- Guides a pool cleaner over a flat floor and up against a coved edge, while the body turns freely inside it.
- Datum: vertical axis and pool floor.
- Bearing neck: 101.4 mm diameter, with a retaining bead of 103 mm diameter that the disc must slip over.
- Flange above: underside at 20.5 mm height, 71.5 mm radius.
- Pad below: top face at 16.3 mm height, 66 mm radius.
- Water must reach the pad from all round, under the disc.
- Shipping carton: 450 mm wide inside.
- On the deck the 1.8 kg cleaner leans on it.
- Vinyl liner, so no hard edges; chlorine and sun.
- 20,000 a year.

A stiff plate would ride up on the coving and could mark the liner, so this is an injection-moulded sheet of 80 Shore A TPU. It must be a UV-stabilised polyether grade, since polyester grades break down in water and sun makes unprotected ones crack. It measures 406 mm over its tips, inside the 450 mm carton.

The sheet is 3.2 mm thick, which leaves 1 mm of play between flange and pad. Its 103 mm hole gives 0.8 mm of radial play on the neck. The top falls from 20 mm at the hub to 10.5 mm at the rim, and over the last 14 mm the sheet thins to 1.8 mm, which softens it between the pleats. Radially the pleats stiffen the edge, so against the coving the disc bends first in the plain ring between the flange and the pleats.

A flat sheet could lie down on the floor and shut off the water. Thirty long and thirty short pleats hang below it from a radius of 126 mm and keep it up. The long ones reach the floor at the 203 mm tips. Each is a V open from above with 1.6 mm walls, which can spread and close round the rim, though it is stiff radially, and avoids thick sections that would cool slowly.

The part in CadQuery (millimetres):

```python
"""Disc."""

from math import radians, tan
import cadquery as cq

DISC_TIP_R, DISC_RIM_R, DISC_FLAT_R = 203, 186, 66
DISC_TOP, DISC_RIM_TOP, PLEAT_TIP_TOP = 20, 10.5, 1.4
DISC_T, DISC_HOLE_R = 3.2, 51.5
DISC_LIP_T, DISC_LIP_W = 1.8, 14  # the sheet thins toward its rim
PLEAT_PAIRS, PLEAT_PHASE, PLEAT_START_R = 30, 8, 126
PLEAT_KEEL, PLEAT_FLARE, PLEAT_WALL = 4.2, 13, 1.6  # width of the keel, lean of the flanks, wall
SHORT_PLEAT_BOTTOM = 0.5


def turned(profile):
    """A body of revolution about z, from (radius, height) corners."""
    return cq.Workplane("XZ").polyline(profile).close().revolve(360, (0, 0, 0), (0, 1, 0))


def disc_top(r):
    """The height of the sheet, which droops from the hub to the rim."""
    return DISC_TOP + (DISC_RIM_TOP - DISC_TOP) * (r - DISC_FLAT_R) / (DISC_RIM_R - DISC_FLAT_R)


def pleat(bottom, keel, start, end):
    """A V-shaped wedge along x. Its keel runs from the sheet's underside down through the point bottom."""
    root = disc_top(PLEAT_START_R) - DISC_T + 0.5

    def section(r):
        low = root + (bottom[1] - root) * (r - PLEAT_START_R) / (bottom[0] - PLEAT_START_R)
        top = keel / 2 + (DISC_TOP + 3 - low) * tan(radians(PLEAT_FLARE))
        return [(-keel / 2, low), (keel / 2, low), (top, DISC_TOP + 3), (-top, DISC_TOP + 3)]

    return (
        cq.Workplane("YZ", origin=(start, 0, 0))
        .polyline(section(start)).close()
        .workplane(offset=end - start)
        .polyline(section(end)).close()
        .loft(ruled=True)
    )


def pleat_ring(long, short):
    """Long and short pleats in turn, all round the disc."""
    step = 360 / PLEAT_PAIRS
    ring = cq.Workplane("XY")
    for half, one in ((0, long), (0.5, short)):
        shape = one.val()
        ring = ring.add(
            cq.Workplane("XY")
            .polarArray(0, PLEAT_PHASE + step * half, 360, PLEAT_PAIRS)
            .eachpoint(lambda loc: shape.moved(loc))
        )
    return ring


PLEAT_KEELS = [(DISC_TIP_R, 0), (DISC_RIM_R, SHORT_PLEAT_BOTTOM)]


def pleat_slots():
    """The open folds inside the pleats."""
    return pleat_ring(*[
        pleat(keel, PLEAT_KEEL - 1.6 * PLEAT_WALL, PLEAT_START_R + PLEAT_WALL, keel[0] + 1).translate((0, 0, PLEAT_WALL))
        for keel in PLEAT_KEELS
    ])


def under_disc():
    """All that lies under the disc's top, and under the slope from its rim to the pleats' tips."""
    return turned([(0, DISC_TOP), (DISC_FLAT_R, DISC_TOP), (DISC_RIM_R, DISC_RIM_TOP), (DISC_TIP_R, PLEAT_TIP_TOP), (DISC_TIP_R - 1, -DISC_TOP), (0, -DISC_TOP)])


def disc_blank():
    """The sheet with its pleats still solid."""
    under, lip = DISC_TOP - DISC_T, DISC_RIM_R - DISC_LIP_W
    pleats = [
        pleat(keel, PLEAT_KEEL, PLEAT_START_R, end).intersect(under_disc())
        for keel, end in zip(PLEAT_KEELS, (DISC_TIP_R + 1, DISC_RIM_R - 0.3))
    ]
    sheet = turned([
        (DISC_HOLE_R, under), (DISC_FLAT_R, under), (lip, disc_top(lip) - DISC_T), (DISC_RIM_R - 0.1, DISC_RIM_TOP - DISC_LIP_T),
        (DISC_RIM_R, DISC_RIM_TOP), (DISC_FLAT_R, DISC_TOP), (DISC_HOLE_R, DISC_TOP),
    ])
    return sheet.union(pleat_ring(*pleats), clean=False)


def make_disc():
    return disc_blank().cut(pleat_slots(), clean=False)


result = make_disc()
```
